This nut turns a screw's rotation into the stroke of an actuator's rod, at 900 N both ways and up to 3.3 Nm, 50,000 a year; the screw has a four-start trapezoidal thread, 12 mm across with a 12 mm lead. Ahead of the rod's rear face, the rod has an 18.2 mm mouth 3 mm deep, then M18 x 1 to 16 mm; the aluminium tube round the nut has two tracks 3.9 mm wide on one diagonal, at the upper right and lower left seen from the front, from 12.3 to 14.86 mm off the axis, and lands at 12.3 mm on the other. Stops must meet the nut 2 mm beyond each end of the stroke: a 14.4 mm sleeve 12 mm behind the rod's face when retracted, and a 16.6 mm ring 15 mm ahead of it when extended; the nut also pushes switch lugs, up to 3.4 mm wide, that rise to 10.5 mm below the axis. The lugs move between two lips of the tube, which stand 4.4 mm apart and rise to 10.9 mm below the axis, on a strip that stays at least 11.9 mm below it.

Acetal slides well on both steel and aluminium. The thread runs through all 23 mm of the nut, so about 7.7 pitches of 49 mm² each share the load: 2.4 MPa.

Two fins, 3.6 mm wide, stop it from turning. At 13.5 mm radius each takes 3.3 / (2 x 0.0135) = 122 N. They have 0.4 mm of play over their tips, and tails 3.5 mm long that pass the sleeve and lengthen the guide. Two shoes ride on the lands.

The hub ends 10 mm behind the rod's face and the nose 13 mm ahead, which sets both stops. The rod seats on a 21.4 mm flange with a tooth for the lugs. In pull, the nose's 16.6 mm neck sees 900 / 94 = 9.6 MPa.

It is moulded between two jaws that part along the fins, so the fins need no draft. The tooth stands at 45 degrees to the jaws' travel and would catch one of them, so the mould's front plate, which draws off along the axis, forms the tooth's sides, 3 mm deep. Both threads are cut afterwards in one chucking, true to each other.

The model, in build123d:

```python
"""Drive nut. Z runs forward from the hub's rear end, so the rod's rear face lies at z = 10; the switch lugs are toward -Y."""

import math
from build123d import *

FINE_DRAFT = 0.6
TUBE = 29
TUBE_TIGHT_R = 4.5
TUBE_WIDE_R = 10.5
TUBE_WALL = 1.3
LAND_R = 12.3
TRACK_W = 3.9
ROD_D = 20
ROD_THREAD = 18
EDGE = 0.4
THREAD_LEAD_IN = 0.7
SCREW_D = 12
LEAD = 12
STARTS = 4
FLANK = 15
PITCH = LEAD / STARTS
NUT_BORE, NUT_ROOT, NUT_BACKLASH = 9, 12.5, 0.25
FIN_L = 10
NOSE_L = 13
NUT_HUB_D = 15.6
NUT_FLANGE_D = 21.4
NUT_FLANGE_T = 3
FIN_TAIL, SHOE_W, FIN_ROOT_R, FIN_PLAY, TRACK_PLAY = 3.5, 3.8, 1, 0.4, 0.3  # play over the tips and across a fin, in the tube as extruded
NOSE_RELIEF_D = 16.6
NOSE_RELIEF_L = 2
LUG_W = 3.4
TOOTH_Y = -11.7
ON_BASE = (Align.CENTER, Align.CENTER, Align.MIN)


def tan(angle):
    return math.tan(math.radians(angle))


def polar(radius, angle, about=(0, 0)):
    return about[0] + radius * math.cos(math.radians(angle)), about[1] + radius * math.sin(math.radians(angle))


def pins(places, d, z0, z1, draft=FINE_DRAFT):
    """Round bosses or core pins, d across at z0, that narrow by the draft on their way to z1."""
    with BuildPart() as body:
        radii = d / 2, d / 2 - abs(z1 - z0) * tan(draft)
        with Locations(*[(x, y, min(z0, z1)) for x, y in places]):
            if draft:
                Cone(*(radii if z1 > z0 else radii[::-1]), abs(z1 - z0), align=ON_BASE)
            else:
                Cylinder(d / 2, abs(z1 - z0), align=ON_BASE)
    return body.part


def tube_outline(inset):
    """The tube's section, drawn in by the inset: a square with wide corners at the two tracks and tight ones between them."""
    with BuildSketch() as flat:
        Rectangle(TUBE - 2 * inset, TUBE - 2 * inset)
        fillet([v for v in flat.vertices() if v.X * v.Y > 0], TUBE_WIDE_R - inset)
        fillet([v for v in flat.vertices() if v.X * v.Y < 0], TUBE_TIGHT_R - inset)
    return flat.sketch


def ridge_width(d, backlash=0.0):
    """Axial width of the screw's ridge at this diameter."""
    return PITCH / 2 + backlash + (SCREW_D - PITCH / 2 - d) * tan(FLANK)


def thread(root, crest, z0, z1, backlash=0.0):
    """The four-start right-hand thread between two stations. At z = 0 a ridge lies on +X."""
    flank = [(d / 2, 180 * ridge_width(d, backlash) / LEAD) for d in (root, (root + crest) / 2, crest)]
    step = 360 / STARTS
    with BuildSketch() as section:
        with BuildLine():
            for turn in [360 * z0 / LEAD + k * step for k in range(STARTS)]:
                rising = ThreePointArc(*[polar(r, turn - half) for r, half in flank])
                falling = ThreePointArc(*[polar(r, turn + half) for r, half in flank[::-1]])
                ThreePointArc(rising @ 1, polar(crest / 2, turn), falling @ 0)
                ThreePointArc(falling @ 1, polar(root / 2, turn + step / 2), polar(root / 2, turn + step - flank[0][1]))
        make_face()
    count = math.ceil((z1 - z0) / (LEAD / 2))
    length = (z1 - z0) / count
    twist = 360 * length / LEAD
    faces = Solid.extrude_linear_with_rotation(section.face(), (0, 0, 0), (0, 0, length), twist).faces().sort_by(Axis.Z)
    places = [Location((0, 0, z0 + k * length), (0, 0, k * twist)) for k in range(count)]
    return Solid(Shell([places[0] * faces[0], *(place * face for place in places for face in faces[1:-1]), places[-1] * faces[-1]]))


def long_fins():
    """They take the torque in the tube's tracks, and guide the rod by their flanks and tips."""
    with BuildSketch() as flat:
        Rectangle(2 * TUBE, TRACK_W - TRACK_PLAY, rotation=45)
        add(tube_outline(TUBE_WALL + FIN_PLAY / 2), mode=Mode.INTERSECT)
        fillet(flat.vertices(), EDGE)
    return flat.sketch


def fin_outline():
    """The nut's hub with its long fins, and two shoes that ride on the tube's lands. What guides has no draft."""
    with BuildSketch() as flat:
        Rectangle(2 * TUBE, SHOE_W, rotation=-45)
        Circle(LAND_R - FIN_PLAY / 2, mode=Mode.INTERSECT)
        fillet(flat.vertices(), EDGE)
        add(long_fins())
        Circle(NUT_HUB_D / 2)
        fillet([v for v in flat.vertices() if math.hypot(v.X, v.Y) < NUT_HUB_D / 2 + 0.01 and abs(v.Y) > 0.01], FIN_ROOT_R)
    return flat.sketch


def drive_nut_moulding(stock=0.0):
    """The finned nut before its two threads are cut"""
    flange_z, length = FIN_L - NUT_FLANGE_T, FIN_L + NOSE_L
    with BuildPart() as nut:
        extrude(fin_outline(), FIN_L)
        with BuildSketch():
            add(long_fins())
            Circle(NUT_HUB_D / 2, mode=Mode.SUBTRACT)  # the tails pass the stop sleeve
        extrude(amount=-FIN_TAIL)
        with BuildSketch(Plane.XY.offset(flange_z)):
            Circle(NUT_FLANGE_D / 2)
            Rectangle(LUG_W, -TOOTH_Y, align=(Align.CENTER, Align.MAX))  # the tooth that shifts the switch strip
        extrude(amount=NUT_FLANGE_T)
        add(pins([(0, 0)], ROD_THREAD + 2 * stock, length, FIN_L, -FINE_DRAFT if stock else 0))
    return nut.part


length = FIN_L + NOSE_L
with BuildPart() as nut:
    add(drive_nut_moulding())
    chamfer(nut.edges().sort_by(Axis.Z)[-1], THREAD_LEAD_IN)
    with BuildSketch(Plane.XY.offset(FIN_L)):
        Circle(ROD_D / 2)
        Circle(NOSE_RELIEF_D / 2, mode=Mode.SUBTRACT)
    extrude(amount=NOSE_RELIEF_L, mode=Mode.SUBTRACT)
    add(thread(NUT_BORE, NUT_ROOT, -1, length + 1, NUT_BACKLASH), mode=Mode.SUBTRACT)

result = nut.part
```
